- Joins the right-hand end plates of two cell rows in a battery module. Without it, the copper bar between the rows and the welds of the links it is bolted to would have to help hold them together in a shock.
- Interface: four cast bosses with M4 threads, their faces in one plane. From the point midway between the rows at mid-height, they lie 62 mm to each side and 40 mm up and down.
- The rows must not slide up and down against each other or lean separately.
- Load: each row with its share of the block weighs 14.5 kg. At 25 g, half of that at this end is 1.8 kN. The rows' feet are bolted down and take part of it.
- A live copper bar crosses 15.5 mm outside the boss faces, 55.5 to 67.5 mm above the datum.
- Closed housing, in garages or on sheltered outside walls.
- 200,000 needed a year.

Two separate straps would each turn about their screws and let one row slide up against the other. One plate over all four bosses holds the rows square, so this is a plain rectangle.

- **144 x 100 mm.** That is the bosses' pattern of 124 x 80 mm with 10 mm of metal from each hole's centre to the edge. The corners are rounded to 5 mm.
- **1.5 mm thick.** If the whole 1.8 kN crossed the plate, the section through two holes would bear 1,800 / ((100 - 9) x 1.5) = 13 MPa. The plate also stays flat against the bosses and leaves 15 mm to the live bar.
- **Holes of 4.5 mm.** They are the normal clearance for M4.

Galvanised coil needs no further coating indoors or in a sealed housing. With no bends, a compound die pierces and blanks the part in one stroke, which keeps holes and outline true to each other.

The part in CadQuery (millimetres):

```python
"""Row tie. Ties the right end plates together.

y points up. The point midway between the rows at mid-height is x = 0, y = 115; z = 0 lies on the boss faces.
"""

import cadquery as cq

SIDES = (-1, 1)
CLEAR = {3: 3.4, 4: 4.5, 5: 5.5, 6: 6.6, 8: 9, 10: 11}  # clearance holes, ISO 273
SHEET = 1.5
ROW_Y = 62
ROW_Z = 115
PLATE_BOSS_Z = 40
ROW_TIE_W, ROW_TIE_H = 144, 100

BRACKET_SCREWS = [(y * ROW_Y, ROW_Z + z * PLATE_BOSS_Z) for y in SIDES for z in SIDES]

result = (
    cq.Workplane("XY")
    .center(0, ROW_Z)
    .rect(ROW_TIE_W, ROW_TIE_H)
    .extrude(SHEET)
    .edges("|Z")
    .fillet(5)
    .cut(cq.Workplane("XY").pushPoints(BRACKET_SCREWS).circle(CLEAR[4] / 2).extrude(SHEET))
)
```
